Two roller halves of a pool cleaner meet at the robot's middle on a shared 8 mm stainless axle. Each needs a plain bearing there. Distances are from the middle, along the axle, in mm.

- The roller's end face lies at 2. Its seat is Ø11.94 at that face, 12 deep, and narrows inward by 0.5° a side.
- The seat has a key slot 2.4 wide, 8.2 deep, reaching about 1 beyond the bore.
- The opposite half has the same bearing, and the two must not jam when the rollers turn at different speeds.
- Flood holes in the end face begin at a radius of 11.5 and stay open.
- 32 rpm, about 25 N radial, more when the robot stands on dry ground and is pushed.
- Runs in pool water with fine sand, without grease.
- 80,000 a year.

Water is the only lubricant, so I choose acetal: it slides well on stainless and, unlike nylon, hardly swells. The load is light: 25 N over 8 × 12 mm would be 0.26 MPa. The bore's draft lets a new bush bear only near its narrow end, but even 25 N over 8 × 2 mm is just 1.6 MPa, which acetal stands at 32 rpm, and as it wears in the load spreads along the bore.

The shank is 12 mm across and 12 mm long, with the seat's own taper, so it presses in evenly. A key stops it from turning in the roller and wearing the softer seat.

An 18 mm flange takes the end thrust and leaves the flood holes open. It stops 0.4 mm short of the middle, so the two halves have 0.8 mm between them.

The bore runs from 8.45 mm down to about 8.2 mm. That is loose for a bearing, but sand can pass and a little misalignment does no harm. The bush is moulded in one pull, parted at the flange.

CAD program (FreeCAD, mm):

```python
"""Inner bush."""

import math
import FreeCAD as App
import Part
from FreeCAD import Vector

LEAST = 0.5  # draft of bores and journals
AXLE_D = 8
TUBE_Y0 = 2
INNER_BUSH_D = 12
INNER_BUSH_L = 12


def tan(degrees):
    return math.tan(math.radians(degrees))


def pin(at, d, length, draft):
    """A boss or hole of diameter d at its foot, which narrows by the draft."""
    return Part.makeCone(d / 2, d / 2 - length * tan(draft), length, at)


def pad(at, width, depth, length, draft):
    """A rib, block or pocket, which narrows from its foot by the draft."""
    wires = []
    for z in (0, length):
        x = width / 2 - z * tan(draft)
        y = depth / 2 - z * tan(draft)
        corners = [(-x, -y), (x, -y), (x, y), (-x, y), (-x, -y)]
        wires.append(Part.makePolygon([at + Vector(px, py, z) for px, py in corners]))
    return Part.makeLoft(wires, True, True)


def inner_key():
    return pad(Vector(0, -INNER_BUSH_D / 2, TUBE_Y0), 2.2, 1.8, 8, LEAST)


# thrust flange
bush = Part.makeCylinder(INNER_BUSH_D / 2 + 3, TUBE_Y0 - 0.4, Vector(0, 0, 0.4))
bush = bush.multiFuse([pin(Vector(0, 0, TUBE_Y0), INNER_BUSH_D, INNER_BUSH_L, LEAST), inner_key()])
bush = bush.removeSplitter()
bush = bush.cut(pin(Vector(0, 0, 0), AXLE_D + 0.45, TUBE_Y0 + INNER_BUSH_L + 1, LEAST))

top = TUBE_Y0 + INNER_BUSH_L
rims = [e for e in bush.Edges if abs(e.CenterOfMass.z - top) < 1e-3]
bush = bush.makeChamfer(0.4, rims)

result = bush
Part.show(result)
```
